Two welded frames of a stair-climbing chair are bolted together side by side, and welding leaves the gap between their flat faces uncertain; this part fills it so that the screws do not pull the frames out of shape. The nominal gap is 1 mm at each of four joints, and each joint has two M6 screws 22 mm apart with 12 mm washers on the outside; from the line through the screws, the common flat face reaches 12 mm down, at least 12 mm up, and 12 mm beyond each screw to the sides. Fitters must be able to change the packing with the screws only slackened, the chair gets wet, and 1,200 are needed a year.

Changing it with the screws in place rules out round holes. Two slots, 6.6 mm wide and 22 mm apart, run from the screw positions out through one long edge, so the shim slides over both screws together.

The plate is 44 × 20 mm, which stays within the common face. It leaves 6.7 mm of metal below the slots and a 15.4 mm tongue between them, so the clamped area under each washer is supported on both sides and below.

It is cut by laser from 1 mm stainless 304 shim stock. Bare stainless needs no coating, and a coating would add an uncertain thickness to a part whose thickness is its job. The same outline can be cut from other stock where a gap differs. Corners are rounded to 3 mm and the edges tumbled, because it is pushed in by hand.

CAD program (FreeCAD, mm):

```python
"""Hanger shim."""

import FreeCAD as App
import Part
from FreeCAD import Vector

BOLT_PITCH = 22
HANGER_EDGE = 12
HANGER_SHIM = 1
M6_CLEAR = 6.6


def make_slot(x):
    """Bolt slot with its round end at z = 0, open at the top edge."""
    r = M6_CLEAR / 2
    y = -HANGER_SHIM / 2
    left = Vector(x - r, y, 0)
    right = Vector(x + r, y, 0)
    end = Part.Arc(left, Vector(x, y, -r), right).toShape()
    sides = Part.makePolygon([
        right,
        Vector(x + r, y, HANGER_EDGE),
        Vector(x - r, y, HANGER_EDGE),
        left,
    ])
    profile = Part.Wire([end] + sides.Edges)
    return Part.Face(profile).extrude(Vector(0, HANGER_SHIM, 0))


def make_hanger_shim():
    width = 2 * BOLT_PITCH
    height = 2 * HANGER_EDGE - 4
    shim = Part.makeBox(width, HANGER_SHIM, height,
                        Vector(-width / 2, -HANGER_SHIM / 2, -height / 2))
    corners = [e for e in shim.Edges if abs(e.Length - HANGER_SHIM) < 1e-6]
    shim = shim.makeFillet(3, corners)
    for x in (-BOLT_PITCH / 2, BOLT_PITCH / 2):
        shim = shim.cut(make_slot(x))
    return shim


result = make_hanger_shim()
Part.show(result)
```
